- One lies on each side of the middle finger in an exercise glove. An actuator on the finger's back pushes lengthwise; this part keeps its length, so that the push bends the finger.
- Positions are along the actuator's sole from its rear end, and depths are below the sole. At rest the sole is an arc of 222 mm radius, 112.5 mm long.
- Finger joints: 8 mm deep, the first at 19 mm and the outer two on either side of 75 mm.
- Ends: sewn to mesh tabs, 8 mm long, centred at 6.25 and 106.25 mm. Each hangs down to a depth of 4 mm.
- Between them it is sewn flat to the glove's side, and it bends through 160° with the finger, 20,000 times.
- Cloth bands that hold the actuator down reach 8.5 mm deep and are stitched to it.
- Pull: up to 12 N.
- Yearly need: 60.

The part must not stretch, yet must fold with the finger 20,000 times over, so thin woven cloth suits it better than a plastic strip. I choose polyester sailcloth, 0.25 mm thick.

From 19 to 87.5 mm it is a band 3 mm wide, centred 8 mm deep. At that depth it runs level with the joints and its length hardly changes as they bend. Both ends rise and widen to cover the mesh tabs over their full 8 mm, which gives the stitches room.

The narrowest place is about 2.9 mm, where the rear end starts to rise: 12 N / (2.9 × 0.25 mm) = 17 N/mm², modest for polyester.

It is cut flat on the laser, already curved to the finger's rest pose, and so lies on the glove's side without puckers. One outline serves both sides.

The model, in CadQuery:

```python
"""Middle stay, drawn flat: x runs toward the fingertip, y toward the actuator and z through the cloth.

The origin is on the actuator's sole, 75 mm from its rear end.
"""

import math
import cadquery as cq

ANCHOR_L = 8
ANCHOR_LEG = 4
JOINT_SHARE = 0.4  # a digit's joints lie this share of its depth under its back

CHAMBERS, PITCH = 9, 12.5
CURVE = 29  # degrees from the inlet to the tip, at rest
JOINT = 6  # pitches from the inlet to the origin, between a finger's two outer joints
DEPTH = 20  # of the gloved finger, under the sole
LENGTH = CHAMBERS * PITCH
RADIUS = LENGTH / math.radians(CURVE)
JOINT_Z = -JOINT_SHARE * DEPTH

KNUCKLE = 1.5  # pitches from the inlet to the wearer's knuckle
FOLD_R = 0.5
STAY_W, STAY_T = 3, 0.25  # sailcloth along both sides of each finger, level with the wearer's joints


def spot(s, z):
    """The point s along the actuator's sole and z toward the crown. The origin is on the sole, JOINT pitches from its rear end."""
    angle = (s - JOINT * PITCH) / RADIUS
    return (RADIUS + z) * math.sin(angle), (RADIUS + z) * math.cos(angle) - RADIUS


def stay_outline():
    """A stay as it is cut: it runs level with the wearer's joints, and rises at both ends to the mesh tabs"""
    rear, front = KNUCKLE * PITCH, LENGTH - 2 * PITCH
    upper, lower = ([spot(s, JOINT_Z + edge * STAY_W / 2) for s in (rear, (rear + front) / 2, front)] for edge in (1, -1))
    lap = [((PITCH + ANCHOR_L) / 2, -FOLD_R), ((PITCH - ANCHOR_L) / 2, -FOLD_R), ((PITCH - ANCHOR_L) / 2, -ANCHOR_LEG)]
    return (
        cq.Workplane("XY")
        .moveTo(*upper[0])
        .threePointArc(upper[1], upper[2])
        .polyline([*(spot(LENGTH - s, z) for s, z in lap), lower[2]], includeCurrent=True)
        .threePointArc(lower[1], lower[0])
        .polyline([spot(s, z) for s, z in reversed(lap)], includeCurrent=True)
        .close()
    )


result = stay_outline().extrude(STAY_T)
```
